This hood closes a rover's tub against rain and carries its deck equipment. Stations run back from its front edge, depths down from its top. On the top, the second figure is the distance from the centre line, plus to the right as the rover drives ahead.

The tub's walls are 374 mm apart outside and end 9 mm down. Their M6 nuts are at (173, 108), (280, 22), (530, 58) and (660, 58). An M12 suspension screw crosses each side at (365, 45). The tail wall ends at station 677, 8 mm down, where a foam strip under the deck seals against it.

Through the top pass M8 bolts at (46, ±116) and (152, ±160), which clamp a plate to beams below; M5 rail screws at 210, 430 and 650, ±174; a 32 mm cable entry at (620, 60); and an antenna's M4 screws at 28 and 84, −160. Screw heads 13 mm across need room at (127, ±100).

On the walls, clear a rib that starts at (190, 119), a 40 mm plug at (303, 74) and a 128 mm axle flange at (575, 160). Ten a year.

One sheet with two folds makes deck and skirts together, so no seam runs along the top edges where rain would enter. I use 3 mm 5052-H32, which folds without cracking at a 4.5 mm inner radius and welds well to brackets. Laser and press brake need no tooling.

The skirts lap outside the walls, 381 mm over both and 375 mm apart inside. At 374 mm, just the walls' width, paint and folding errors would leave no room to slide the hood on. The extra millimetre gives 0.5 mm a side, which the side screws then draw in. Their lower edge follows what stands on the walls. In front it is 124 mm deep and stops at station 186, 4 mm short of the rib. It then rises to 34 mm to pass the plug, drops to 72 mm round the M12 hole, and runs at 78 mm over the axle flange, 18 mm clear. Each skirt also has a 104 × 96 mm window near the front.

The deck ends at station 682 and so covers the tail wall. The plate's bolts pass through 9 mm holes into the beams, so the sheet is only clamped between them. Two 18 mm holes swallow the screw heads.

CAD program (build123d, mm):

```python
"""Hood. x is the station less 30, z is 430 less the depth, and y counts from the centre line, plus to the right."""

from build123d import *

CLEAR = {3: 3.4, 4: 4.5, 5: 5.5, 6: 6.6, 8: 9, 10: 11, 12: 13}
CLINCH = {4: (5.4, 7.9, 2), 6: (8.7, 11, 4)}  # self-clinching nuts: hole, outside, height
STRUT_TOP = (335, 385)
STRUT_PIN = 12
SKIN = 3
WALL_Y = 187
DECK_Z = 430
TAIL_X = 707
GROMMET_HOLE = 32
HOOD_SCREWS = [(143, 322), (250, 408), (500, 372), (630, 372)]
HOOD_GAP = 0.5  # a side, for paint and folding errors
HOOD_Y = WALL_Y + HOOD_GAP + SKIN
HOOD_SKIRT = [(-30, 440), (-30, 306), (156, 306), (156, 332), (222, 396, 6), (303, 396, 6), (303, 358), (365, 358), (365, 396, 6),
              (420, 396, 6), (470, 352), (692, 352), (652, 416), (652, 440)]
SKIRT_WINDOW = [(2, 316), (106, 316), (106, 412), (2, 412)]
DECK_GROMMET = (590, 60)
PROFILE = 32
RAIL_Y = WALL_Y + SKIN - PROFILE / 2  # the gap doesn't move the rails
RAIL_SCREWS = (180, 400, 620)
DECK_BEAMS = {"Front deck beam": (16, 116), "Rear deck beam": (122, 160)}  # x, and y of the post plate's bolts
POST_PLATE_BOLTS = [(x, k * y) for x, y in DECK_BEAMS.values() for k in (-1, 1)]
ROD_AT = (97, 100)
DECK_UNITS = {"Satellite antenna": ((26, -160), (44, 34, 16), True)}
SIDE_VIEW = Plane.XZ  # x along, y up; extrudes toward -y
HIGH = (Align.CENTER, Align.CENTER, Align.MAX)


def feet(centre, size, along_x):
    """The two screw holes of a bought box."""
    return [(centre[0] + k * (size[0] / 2 + 6) * along_x, centre[1] + k * (size[1] / 2 + 6) * (not along_x)) for k in (-1, 1)]


def outline(corners, radius=0, plane=Plane.XY):
    """A polygon with rounded corners."""
    with BuildSketch(plane) as sketch:
        with BuildLine():
            points = [c[:2] for c in corners]
            area = sum(a[0] * b[1] - a[1] * b[0] for a, b in zip(points, [*points[1:], points[0]]))
            Polyline(points if area > 0 else points[::-1], close=True)
        make_face()
        for corner in corners:
            if size := (corner[2] if len(corner) > 2 else radius):
                fillet(sketch.vertices().sort_by_distance((*corner[:2], 0))[0], size)
    return sketch.sketch


def bent_section(middle, thickness, plane=Plane.XY):
    """The section of a folded sheet, from the corners of its middle line."""
    radius = 1.5 * thickness
    points = [Vector(*p) for p in middle]
    ways = [(b - a).normalized() for a, b in zip(points, points[1:])]
    faces = []
    for side in (1, -1):
        corners = []
        for point, arrive, leave in zip(points, [ways[0], *ways], [*ways, ways[-1]]):
            mitre = Vector(-arrive.Y - leave.Y, arrive.X + leave.X) / (1 + arrive.dot(leave))
            corner, turn = point + mitre * side * thickness / 2, arrive.cross(leave).Z * side
            corners.append((corner.X, corner.Y, 0 if abs(turn) < 1e-9 else radius + thickness * (turn < 0)))
        faces += corners[::side]
    return outline(faces, plane=plane)


def holes(diameter, points, plane=Plane.XY, depth=None):
    """Holes square to a plane: right through, or so deep below it."""
    with Locations(*[plane.location * Pos(*p) for p in points]):
        Cylinder(diameter / 2, depth or 2000, align=HIGH if depth else Align.CENTER, mode=Mode.SUBTRACT)


def both_sides(point):
    return [(point[0], -point[1]), point]


side, top = HOOD_Y - SKIN / 2, DECK_Z - SKIN / 2
with BuildPart() as hood:
    extrude(bent_section([(-side, 300), (-side, top), (side, top), (side, 300)], SKIN, Plane.YZ), TAIL_X, both=True)
    extrude(outline(HOOD_SKIRT, 2, SIDE_VIEW), HOOD_Y, both=True, mode=Mode.INTERSECT)
    extrude(outline(SKIRT_WINDOW, 6, SIDE_VIEW), HOOD_Y, both=True, mode=Mode.SUBTRACT)
    holes(CLEAR[6], HOOD_SCREWS, SIDE_VIEW)
    holes(CLEAR[STRUT_PIN], [STRUT_TOP], SIDE_VIEW)
    holes(CLEAR[8], POST_PLATE_BOLTS)
    holes(CLEAR[5], [(x, k * RAIL_Y) for x in RAIL_SCREWS for k in (-1, 1)])
    holes(18, both_sides(ROD_AT))  # room for screw heads
    holes(GROMMET_HOLE, [DECK_GROMMET])
    holes(CLINCH[4][0], feet(*DECK_UNITS["Satellite antenna"]))

result = hood.part
```
